A microscope's hollow left focus knob contains a reduction gear. This part closes the knob and carries the gear's two axes.

It rests on three bosses in the knob, 22.5 mm from the centre at 80, 180 and 280 degrees, with 1.8 mm pilot holes. The knob is 54.96 mm wide there. Measure outward from the bosses' faces. A 3 mm ground shaft turns in the centre. At 0 degrees, 14.5 mm out, a fixed 3 mm dowel pin carries gears; its far end is held in the knob at -17 mm. Coarse focus forced with 1 N m loads the pin with up to 1000 / 11.5 = 87 N at -12 mm.

An acetal pinion rubs on the inner face. Outside, a spring washer of 6 N, 0.5 mm high as fitted, ends at 3.5 mm against the fine knob's hub. That knob's rim, 45 mm across, turns at 5.7 mm. Expect grease and 5 to 40 °C. We build 3,000 a year, with one in each.

This is a flat plate with two accurate holes, so I cut it by laser from 3 mm aluminium sheet, ream those holes and anodise it. Aluminium holds a pressed pin without creeping and gives the acetal pinion a hard face to run on.

The thickness follows from the washer: 3.5 less 0.5 mm. It also gives the pin a seat as long as its own diameter. The disc takes about 87 x 5 / 18.5 = 24 N of the pin's load, or 24 / (3 x 3) = 3 MPa in the hole.

The centre hole is 3.05 mm, a running fit. The pin's hole is 2.98 mm, a press fit. They lie 14.5 mm apart, which sets the gears' mesh at this end of the pin.

The three screw holes are 2.5 mm for 2.2 mm tapping screws, so the disc can settle on the shaft before it is tightened. The screws' heads, 1.8 mm high, stay 0.9 mm below the fine knob's rim. At 54 mm across, the disc leaves just under 0.5 mm all round.

The part in FreeCAD (millimetres):

```python
"""Gear disc."""

import FreeCAD as App
import Part
from FreeCAD import Vector
from math import cos, radians, sin

MODULE = 0.5
PLAY = 0.05


def polar(r, angle):
    return r * cos(radians(angle)), r * sin(radians(angle))


def drill(x, y, d):
    return Part.makeCylinder(d / 2, DISC_T + 2, Vector(x, y, -1))


FINE_D = 3
DISC_ANGLES = (80, 180, 280)
DISC_R = 22.5
SMALL = 12
LARGE = 46
GEAR_CENTRES = MODULE * (SMALL + LARGE) / 2
DISC_T = 3
DISC_D, DISC_HOLES = 54, ((0, FINE_D + PLAY), (GEAR_CENTRES, 2.98))

disc = Part.makeCylinder(DISC_D / 2, DISC_T)
tools = [drill(*polar(DISC_R, a), 2 * 1.25) for a in DISC_ANGLES]
tools += [drill(x, 0, d) for x, d in DISC_HOLES]
disc = disc.cut(tools)

result = disc
Part.show(result)
```
